Please design the insulating housing of a three-pole busbar adapter. Datum: middle of its front face, up positive.

Three copper strips, 20 x 3, run lengthwise at 35 pitch, 2 to 5 behind the front face. Their pads face the bars at 34.5 and span, left to right from the front, +84.5 to +42.5, +24 to -18 and -42.5 to -84.5. The outer strips rise at 32 degrees, the middle one at 63. The bars, 12 to 30 high and 5 or 10 thick, have their upper edges at +71, +11 and -49. On each strip two M8 nuts, 14 across, stand 5 to 12 behind the front face, at +68.5 and -68.5.

A clamp 21 wide slides front to back over each pad, its axis 2.5 below the bar's edge, with 3 mm radius beads 8.6 either side and 9 above. Four M5 screws at 35 x 165 hold the cover, in 8 mm square nuts, 4 high. Round them the cover has 9 mm spigots, 10 deep. Its two 3.1 mm pegs, 8 deep, enter 17.5 left at -44 and 17.5 right at +44. Its lips, 1.2 thick and 4.7 deep, run 49.6 either side of the middle and round two 3.5 mm corner holes, 47.5 left at -89.5 and 47.5 right at +89.5.

Loads: 200 N from the breaker, 370 N sideways per strip. 690 V: 8 mm air between phases. V-0. Room: 105 wide, 210 high, 32 behind the pads' faces. 10,000 a year.

Lanes, sloping floors and nut cells in one insulating piece call for a moulding, and 10,000 a year pays for the tool. PA6-GF30 V0 gives the stiffness and the fire rating. I part the mould 34 mm behind the front, half a millimetre short of the pads, so the copper meets the bars first.

Lanes are 21.5 wide for the 21 mm clamps, with grooves of 3.3 radius for the beads. Between lanes stand two 1.75 mm walls with a 10 mm channel, which takes the strips' sideways push and lengthens the surface path. Floors follow the strips' ramps and cover them under foreign bars. Two towers, up to 62.5 from the front, shield the middle and lower clamps from the bar above.

Stops 5.5 high rest on the middle bar's edge. The square nuts sit in 9.5 mm cells, pressed between crush ribs 7.4 apart, with 0.3 bite each on a full 8 mm nut. Such nuts may come as small as 7.64, and those still get a bite of about 0.1 each. With 0.15 on a full nut the ribs would stand 7.7 apart, and a small one could fall out before its screw reaches it. The walls have 0.5 degree of draft.

CAD program (CadQuery, mm):

```python
"""Body, from the middle of its front face: z runs back toward the bars, x to the right as seen from the front, and -y is up in service."""

from math import copysign, cos, radians, sqrt, tan
import cadquery as cq

WIDTH, LENGTH, HEIGHT = 105, 190, 62.5
BAR_PLANE = 34  # the ribs' edges, and the mould's parting line
WALL, RIB, DRAFT = 2, 1.75, 0.5
POLE_PITCH, LANE_W, CHANNEL_W = 35, 21.5, 21
LANES = (-POLE_PITCH, 0, POLE_PITCH)
DIVIDER_X, DIVIDER_W = POLE_PITCH / 2, POLE_PITCH - LANE_W - 2 * RIB
BAR_PITCH, BAR_EDGE = 60, -11  # 60 mm system: bars 12 to 30 x 5 or 10; upper edge of the middle one
BAR_EDGES = (BAR_EDGE - BAR_PITCH, BAR_EDGE, BAR_EDGE + BAR_PITCH)
SCREW_INSET = 2.5  # the clamp screws press so far inside the bars' edges
SCREWS = [(x, edge + SCREW_INSET) for x, edge in zip(LANES, BAR_EDGES)]
TERMINAL_Y = -SCREWS[0][1]
END_Y = LENGTH / 2 - WALL
RETURN_L, RETURN_BLEND, END_RIB_W, END_RIB_H = 4.5, 1.2, 1.2, 0.4
FLOOR = 7
STOP_H, STOP_FOOT = 5.5, 6.5
STOP_LEAD, STOP_LEAD_H = 1, 2.5  # lead-in for a thin bar
NIB_Y, NIB_RISE, NIB_H = -63.5, 2, 0.4
RAMP_ANGLE, RAMP_FOOT, RAMP_HEAD = 32, -6.5, 31.5  # right lane; the left one has it turned half round
STEEP_ANGLE, STEEP_FOOT = 63, -43.5  # centre lane
WELL_END, CENTRE_WELL_END = 86.5, 20
TOWER_W, TOWER_BACK, TOWER_LEAN, TOWER_LEDGE = 27.4, -30, 2, 10.5
TOWER_STEP, TOWER_STEP_L = 0.4, 4.5
RAMPS = ((LANES[0], -RAMP_FOOT, -RAMP_HEAD, RAMP_ANGLE), (LANES[1], STEEP_FOOT, TOWER_BACK, STEEP_ANGLE),
         (LANES[2], RAMP_FOOT, RAMP_HEAD, RAMP_ANGLE))
TOWERS = ((LANES[1], TOWER_BACK, BAR_EDGES[1]), (LANES[2], RAMP_HEAD, BAR_EDGES[2]))
SLOT_IN, SLOT_OUT = POLE_PITCH + LANE_W / 2 + RIB, WIDTH / 2 - RIB
SLOT_FLOOR = 16.5
SHORT_SLOT_W, SHORT_SLOT_L = 2.4, 9.5
NOTCH_FROM, NOTCH_TIP, NOTCH_ROOT = 55.5, 69, 72.5
SIDE_RIB_Y, DIVIDER_RIB_Y = 22.5, 9.5
CELL, NUT_CELL_Y, SPARE_CELL_Y, CELL_FLOOR = 9.5, 82.5, 62.5, 12
BOSSES, BOSS_D, BOSS_BORE, BOSS_H, BOSS_RIB = ((-DIVIDER_X, 44), (DIVIDER_X, -44)), 6, 3.6, 18.5, 1.2
HOOD_Y, HOOD_L, HOOD_TOP, HOOD_LEAN = 70, 20, 16.5, 0.6
WINDOW_W, WINDOW_TOP, WINDOW_FROM, WINDOW_TO = 15, 13, 59.5, 83
RECESS_X, RECESS_W, RECESS_H, RECESS_DEPTH = 16.75, 6.5, 14.5, 4.5
CORNER_HOLES, CORNER_HOLE_D = ((-47.5, 89.5), (47.5, -89.5)), 3.5
TONGUE_W, TONGUE_L, SLIT_W, NOSE_L, NOSE_H, NOSE_LAND = 10, 13.5, 2, 5, 2.5, 1.5
STRIP_W = 20
STRIP_T, STRIP_R = 3, 3
STRIP_TOP = FLOOR - WALL
STRIP_END, END_PLAY = 83, 0.6
HAT_TO = 18
CLAMP_W = 21
BEAD_Y = -9
BEAD_R = 3
BEAD_H = 1.1
BEAD_PLAY = 0.3
BEAD_X = CLAMP_W / 2 + BEAD_H - BEAD_R
BEAD_WALL = 1.4  # plastic behind a bead's groove
LIP_X = 49.6
LIP_T = 1.2
LIP_PLAY = 0.3
M5_HOLE = 5.5
SQUARE_AF = 8
GRIP_W, GRIP_H, GRIP_LEAD, GRIP_CRUSH = 1, 3.5, 3, 0.3  # crush ribs that keep a square nut, even one of 7.64, in its cell
SIGNS = (-1, 1)
CORNERS = [(sx, sy) for sx in SIGNS for sy in SIGNS]
TERMINALS = [(x, s * TERMINAL_Y) for x in LANES for s in SIGNS]
HOODS = [(x, copysign(HOOD_Y, y)) for x, y in TERMINALS[1:-1]]  # the other two terminals lie under pads


def drafted(sketch, z, height, taper=DRAFT):
    """The sketch extruded from z, up or down, with drafted walls; those that go down keep sharp corners."""
    solids = []
    for face in sketch.reset().clean():
        if height > 0:
            solids.append(cq.Solid.extrudeLinear(face, cq.Vector(0, 0, height), taper))
        else:
            wire = face.outerWire()
            end = wire.offset2D(height * tan(radians(taper)), "intersection")[0]
            solids.append(cq.Solid.makeLoft([wire, end.moved(cq.Location((0, 0, height)))]))
    return cq.Workplane(obj=cq.Compound.makeCompound(solids).moved(cq.Location((0, 0, z))))


def across(x, width, points):
    """A prism across the body, centred on x, from its (y, z) points."""
    return cq.Workplane("YZ", origin=(x - width / 2, 0, 0)).polyline(points).close().extrude(width)


def rect(sketch, x0, x1, y0, y1, mode="a"):
    """A rectangle in the sketch, by its sides."""
    sketch.push([((x0 + x1) / 2, (y0 + y1) / 2)]).rect(abs(x1 - x0), abs(y1 - y0), mode=mode).reset()


def band(sketch, x, width, y0, y1, mode="a"):
    """A lengthwise rectangle in the sketch, centred on x."""
    rect(sketch, x - width / 2, x + width / 2, y0, y1, mode)


def side_notches(sketch):
    """Cuts four half dovetails out of the sketch."""
    for sx, sy in CORNERS:
        points = [(SLOT_IN, NOTCH_FROM), (WIDTH / 2, NOTCH_FROM), (WIDTH / 2, NOTCH_TIP), (SLOT_IN, NOTCH_ROOT),
                  (SLOT_IN, NOTCH_FROM)]
        sketch.polygon([(sx * x, sy * y) for x, y in points], mode="s")


def return_blends(sketch, mode):
    """The bevels between the end walls and their returns, in the sketch."""
    side = RETURN_BLEND * sqrt(2)
    sketch.rarray(2 * SLOT_OUT, 2 * END_Y, 2, 2).rect(side, side, 45, mode=mode).reset()


def lips(sketch, play):
    """The cover's lips along both sides and round the corner holes, or with play their grooves, in the sketch."""
    sketch.push([(s * LIP_X, 0) for s in SIGNS]).rect(LIP_T + 2 * play, 2 * (END_Y - LIP_PLAY + play))
    side = CORNER_HOLE_D + 2 * (LIP_T + play)
    sketch.push(CORNER_HOLES).rect(side, side).reset()


def tower_feet(sketch):
    """Keeps the towers' thicker walls out of the pockets in the sketch."""
    for x, back, edge in TOWERS:
        band(sketch, x, TOWER_W, back, edge + TOWER_LEDGE, "s")


def side_slots(sketch):
    """The slots between the double side walls, in the sketch."""
    for s in SIGNS:
        rect(sketch, s * SLOT_IN, s * SLOT_OUT, RIB - NOTCH_FROM, NOTCH_FROM - RIB)
        start = NOTCH_ROOT + WALL
        rect(sketch, s * (SLOT_OUT - SHORT_SLOT_W), s * SLOT_OUT, s * start, s * (start + SHORT_SLOT_L))
    for s, y in ((-1, SIDE_RIB_Y - WALL / 2), (1, BAR_EDGE - WALL), (1, RAMP_HEAD)):
        rect(sketch, s * SLOT_IN, s * SLOT_OUT, y, y + WALL, "s")
    tower_feet(sketch)


def bead_grooves(sketch, screws, mode, wall=0):
    """The guides of the clamps' beads, with a wall round them if given, in the sketch."""
    beads = [(x + s * BEAD_X, y + BEAD_Y) for x, y in screws for s in SIGNS]
    sketch.push(beads).circle(BEAD_R + BEAD_PLAY + wall, mode=mode).reset()


def tower_steps(sketch, mode):
    """The towers' rooms widen behind the clamps, in the sketch."""
    for x, back, edge in TOWERS:
        band(sketch, x, LANE_W + 2 * TOWER_STEP, back + WALL, back + WALL + TOWER_STEP_L, mode)


def ramp_z(run, angle):
    """Height of a sloping floor, so far from its foot."""
    return FLOOR + abs(run) * tan(radians(angle))


def nut_grips():
    """Four crush ribs with a lead-in, on the walls of a square nut's cell."""
    tip, wall = SQUARE_AF / 2 - GRIP_CRUSH, CELL / 2
    grip = across(0, GRIP_W, [(tip, 0), (wall, 0), (wall, GRIP_H + GRIP_LEAD),
                              (tip + GRIP_H * tan(radians(DRAFT)), GRIP_H)])
    grips = grip
    for angle in (90, 180, 270):
        grips = grips.union(grip.rotate((0, 0, 0), (0, 0, 1), angle))
    return grips


def rear_pockets():
    """All that is cored out of the body from the busbar side."""
    # lanes, open into the four corners
    sketch = cq.Sketch()
    for s in SIGNS:
        band(sketch, s * POLE_PITCH, LANE_W, -s * END_Y, s * RAMP_HEAD)
        band(sketch, s * POLE_PITCH, LANE_W, BAR_EDGE - WALL, BAR_EDGE, "s")
        rect(sketch, s * SLOT_IN, s * SLOT_OUT, -s * END_Y, -s * (NOTCH_ROOT + WALL))
    for sx, sy in CORNERS:
        rect(sketch, sx * (POLE_PITCH - LANE_W / 2), sx * SLOT_OUT, sy * WELL_END, sy * END_Y)
    band(sketch, 0, LANE_W, -END_Y, TOWER_BACK)
    band(sketch, 0, LANE_W, CENTRE_WELL_END, END_Y)
    return_blends(sketch, "s")
    pockets = drafted(sketch, BAR_PLANE, FLOOR - BAR_PLANE)
    # ramps, hoods over the terminal nuts and the tongue's nose stay standing
    for x, foot, head, angle in RAMPS:
        pockets = pockets.cut(across(x, LANE_W, [(foot, FLOOR), (head, FLOOR), (head, ramp_z(head - foot, angle))]))
    for x, y in HOODS:
        foot, crown = HOOD_L / 2, HOOD_L / 2 - HOOD_LEAN
        pockets = pockets.cut(across(x, LANE_W, [(y - foot, FLOOR), (y + foot, FLOOR),
                                                 (y + crown, HOOD_TOP), (y - crown, HOOD_TOP)]))
    pockets = pockets.cut(across(0, TONGUE_W, [
        (CENTRE_WELL_END, FLOOR), (CENTRE_WELL_END + NOSE_L, FLOOR),
        (CENTRE_WELL_END + NOSE_LAND, FLOOR + NOSE_H), (CENTRE_WELL_END, FLOOR + NOSE_H)]))
    # channels between the lanes, and the four cells at each of their ends
    step = CELL / 2 + RIB
    sketch = cq.Sketch().push([(s * DIVIDER_X, 0) for s in SIGNS]).rect(DIVIDER_W, 2 * (SPARE_CELL_Y - step)).reset()
    band(sketch, -DIVIDER_X, DIVIDER_W, DIVIDER_RIB_Y - WALL / 2, DIVIDER_RIB_Y + WALL / 2, "s")
    tower_feet(sketch)
    sketch.rarray(POLE_PITCH, SPARE_CELL_Y + NUT_CELL_Y, 2, 2).rect(CELL, NUT_CELL_Y - SPARE_CELL_Y - 2 * step).reset()
    bead_grooves(sketch, SCREWS[:1], "s", BEAD_WALL)
    pockets = pockets.union(drafted(sketch, BAR_PLANE, WALL - BAR_PLANE))
    sketch = cq.Sketch()
    for y in (SPARE_CELL_Y, NUT_CELL_Y):
        sketch.rarray(POLE_PITCH, 2 * y, 2, 2).rect(CELL, CELL).reset()
    bead_grooves(sketch, SCREWS[:1], "s", BEAD_WALL)
    pockets = pockets.union(drafted(sketch, BAR_PLANE, CELL_FLOOR - BAR_PLANE))
    grips = nut_grips()
    for sx, sy in CORNERS:
        pockets = pockets.cut(grips.translate((sx * DIVIDER_X, sy * NUT_CELL_Y, CELL_FLOOR)))
    sketch = cq.Sketch()
    side_slots(sketch)
    for sx, sy in CORNERS:
        band(sketch, sx * DIVIDER_X, DIVIDER_W, sy * (NUT_CELL_Y + step), sy * END_Y)
    return pockets.union(drafted(sketch, BAR_PLANE, SLOT_FLOOR - BAR_PLANE))


def ramp_room(x, foot, head, angle):
    """The room for the conductor under a ramp."""
    drop, end = WALL / cos(radians(angle)), head + copysign(2 * WALL, head - foot)
    sketch = cq.Sketch()
    band(sketch, x, CHANNEL_W, foot, end)
    return drafted(sketch, 0, BAR_PLANE).intersect(across(x, LANE_W, [
        (foot, 0), (end, 0), (end, ramp_z(end - foot, angle) - drop), (foot, FLOOR - drop)]))


sketch = cq.Sketch().rect(WIDTH, LENGTH)
side_notches(sketch)
body = drafted(sketch, BAR_PLANE, -BAR_PLANE).cut(rear_pockets())

# end walls with their returns and ribs, and the two towers
sketch = cq.Sketch()
for s in SIGNS:
    band(sketch, 0, WIDTH, s * END_Y, s * LENGTH / 2)
sketch.rarray(WIDTH - RIB, LENGTH - RETURN_L, 2, 2).rect(RIB, RETURN_L).reset()
return_blends(sketch, "a")
end_ribs = [(sx * DIVIDER_X + s * (DIVIDER_W + RIB) / 2, sy * END_Y) for sx, sy in CORNERS for s in SIGNS]
sketch.push(end_ribs).rect(END_RIB_W, 2 * END_RIB_H).reset()
for x, back, edge in TOWERS:
    band(sketch, x, TOWER_W, back, edge)
    band(sketch, x, LANE_W, back + WALL, edge, "s")
bead_grooves(sketch, SCREWS[1:], "s")
tower_steps(sketch, "s")
body = body.union(drafted(sketch, BAR_PLANE, HEIGHT - BAR_PLANE))
for x, back, edge in TOWERS:
    body = body.cut(across(0, WIDTH, [(edge, BAR_PLANE), (edge, HEIGHT), (edge - TOWER_LEAN, HEIGHT)]))

# stops that rest on the middle bar's upper edge
sketch = cq.Sketch()
band(sketch, -POLE_PITCH, LANE_W + 2 * RIB, BAR_EDGE - WALL, BAR_EDGE)
rect(sketch, DIVIDER_X + DIVIDER_W / 2, SLOT_OUT, BAR_EDGE - WALL, BAR_EDGE)
for s in SIGNS:
    rect(sketch, s * SLOT_OUT, s * WIDTH / 2, BAR_EDGE - STOP_FOOT, BAR_EDGE)
body = body.union(drafted(sketch, BAR_PLANE, STOP_H))
stop_top = BAR_PLANE + STOP_H
for s in SIGNS:
    body = body.cut(across(s * WIDTH / 2, 2 * WALL, [
        (BAR_EDGE - STOP_FOOT, BAR_PLANE), (BAR_EDGE - WALL, stop_top), (BAR_EDGE - STOP_FOOT, stop_top)]))
    body = body.cut(across(s * (DIVIDER_X + WIDTH / 4), WIDTH / 2, [
        (BAR_EDGE, stop_top), (BAR_EDGE - STOP_LEAD, stop_top), (BAR_EDGE, stop_top - STOP_LEAD_H)]))

# low nibs on the two upper notch walls
for s in SIGNS:
    body = body.union(across(s * (SLOT_IN - RIB / 2), RIB, [
        (BAR_EDGES[0], BAR_PLANE), (NIB_Y + NIB_RISE, BAR_PLANE), (NIB_Y, BAR_PLANE + NIB_H)]))

# bosses for the cover's pegs
sketch = cq.Sketch().push(BOSSES).circle(BOSS_D / 2).rect(DIVIDER_W + RIB, BOSS_RIB)
body = body.union(drafted(sketch, WALL, BOSS_H - WALL))

# wells through which the pads and clamps rise
sketch = cq.Sketch()
for s in SIGNS:
    band(sketch, s * POLE_PITCH, LANE_W, s * (RAMP_HEAD + WALL), s * WELL_END)
band(sketch, 0, LANE_W, TOWER_BACK + WALL, CENTRE_WELL_END)
bead_grooves(sketch, SCREWS, "a")
tower_steps(sketch, "a")
body = body.cut(drafted(sketch, BAR_PLANE, -BAR_PLANE, -DRAFT))

# front: conductor channels, rooms under ramps and hoods, grooves for the cover's lips, spigot sockets and coring
sketch = cq.Sketch()
for x in LANES:
    band(sketch, x, CHANNEL_W, -END_Y, END_Y)
end_stops = [(x, copysign(STRIP_END + END_PLAY + RIB / 2, y)) for x, y in HOODS]
sketch.push(end_stops).rect(CHANNEL_W, RIB, mode="s").reset()  # end stops of the strips
for s in SIGNS:
    rect(sketch, s * SLOT_IN, s * SLOT_OUT, -s * WELL_END, -s * (NOTCH_ROOT + WALL))
    rect(sketch, s * SLOT_IN, s * SLOT_OUT, s * WELL_END, s * END_Y)
body = body.cut(drafted(sketch, 0, STRIP_TOP))
sketch = cq.Sketch()
lips(sketch, LIP_PLAY)
body = body.cut(drafted(sketch, 0, STRIP_TOP))
for ramp in RAMPS:
    body = body.cut(ramp_room(*ramp))
sketch = cq.Sketch().push(HOODS).rect(CHANNEL_W, HOOD_L - 2 * WALL - HOOD_LEAN).reset()
side_slots(sketch)
body = body.cut(drafted(sketch, 0, HOOD_TOP - WALL))
for y in (SPARE_CELL_Y, NUT_CELL_Y):
    cells = [(sx * DIVIDER_X, sy * y) for sx, sy in CORNERS]
    sketch = cq.Sketch().push(cells).rect(CELL, CELL).reset()
    bead_grooves(sketch, SCREWS[:1], "s", RIB)
    body = body.cut(drafted(sketch, 0, CELL_FLOOR - WALL))
    body = body.cut(cq.Workplane("XY").pushPoints(cells).circle(M5_HOLE / 2).extrude(HEIGHT))

# windows through the hoods; the far centre one is shut on its outer side
sketch = cq.Sketch()
for x, y in HOODS:
    band(sketch, x, WINDOW_W, copysign(WINDOW_FROM, y), copysign(WINDOW_TO, y))
band(sketch, 0, WINDOW_W, HOOD_Y, END_Y, "s")
body = body.cut(drafted(sketch, 0, WINDOW_TOP))

# recesses in the end walls
sketch = cq.Sketch().rarray(2 * RECESS_X, LENGTH, 2, 2).rect(RECESS_W, 2 * RECESS_DEPTH)
body = body.cut(drafted(sketch, 0, RECESS_H))

# the tongue lies on the centre conductor and reaches into the bend of its hat
bend_y = HAT_TO + STRIP_T / 2
body = body.cut(across(0, (CHANNEL_W + STRIP_W) / 2, [
    (bend_y, STRIP_TOP), (bend_y + STRIP_R, STRIP_TOP), (bend_y, STRIP_TOP + STRIP_R / 2)]))
body = body.cut(
    cq.Workplane("XY", origin=(0, CENTRE_WELL_END, STRIP_TOP))
    .rarray(TONGUE_W + SLIT_W, 1, 2, 1)
    .slot2D(2 * TONGUE_L, SLIT_W, 90)
    .extrude(WALL)
)
bore_end = BOSS_BORE / 2 + BOSS_H * tan(radians(DRAFT))
for x, y in BOSSES:
    for s in SIGNS:
        body = body.cut(cq.Workplane(obj=cq.Solid.makeCone(
            BOSS_BORE / 2, bore_end, BOSS_H, cq.Vector(x, y, WALL), cq.Vector(0, 0, s))))
body = body.cut(cq.Workplane("XY").pushPoints(CORNER_HOLES).circle(CORNER_HOLE_D / 2).extrude(HEIGHT))

result = body
```
